The tail of an air cylinder has to swing freely in front of a steel bar, and this part carries it there. Measure from the bar's front face.

The bar is 18 mm thick with a 14 H7 hole through it. The cylinder's axis runs 27 mm in front. Its tail is a tang 16 wide with an 8 mm eye. The pivot is a standard shoulder screw, 8 × 55 with an M6 end, put in from the front with a 1.6 mm washer under its head and a nut behind the bar. Leave the tang a few tenths of end play when the nut is tight.

The cylinder can jerk along the bar with 1300 N. Nothing may work loose in service. 300 a year.

If the 8 mm screw stood free, it would take all the bending: 1300 × 27/50, or about 700 MPa. So the part is a post with the screw lying in its bore, and the post takes the bending. It is turned from C45.

A spigot goes right through the bar. At 14.05 h7 in the 14 H7 hole it is 0.014 to 0.050 mm tight, and that fit alone holds it. The moment is 1300 × 27 = 35 N·m, which gives about 146 MPa in the bored spigot, without counting the screw.

In front the post is 18 mm in diameter, which gives a shoulder to press against, and 19 long. Washer 1.6, tang 16, post 19 and bar 18 add up to 54.6, so a 55 mm shoulder leaves 0.4 mm of play. The bore is reamed to 8.02, because it closes a little in the press. The outside is zinc-plated with the fits masked.

The part in CadQuery (millimetres):

```python
"""Top anchor spacer."""

import cadquery as cq

BEAM_THICK = 18
TOP_CYLINDER_X = -45
TANG = 16
TANG_EYE = 8
SPACER_D = 18
POST_SPIGOT = 14
POST_PRESS = 0.05
POST_BORE = TANG_EYE + 0.02  # of the top post: it runs through the spigot and closes in the press


def post_profile(length, hole):
    """An anchor's spacer; z = 0 on the bar's face."""
    spigot = POST_SPIGOT + POST_PRESS
    return [
        (hole, -BEAM_THICK),
        (spigot - 1, -BEAM_THICK),
        (spigot, 1 - BEAM_THICK),
        (spigot, 0),
        (SPACER_D, 0),
        (SPACER_D, length - 0.5),
        (SPACER_D - 1, length),
        (hole, length),
    ]


def anchor_gap(x):
    return -x - TANG / 2 - BEAM_THICK


TOP_ANCHOR_SPACER_PROFILE = post_profile(anchor_gap(TOP_CYLINDER_X), POST_BORE)

result = (
    cq.Workplane("XZ")
    .polyline([(d / 2, z) for d, z in TOP_ANCHOR_SPACER_PROFILE])
    .close()
    .revolve(360, (0, 0, 0), (0, 1, 0))
)
```
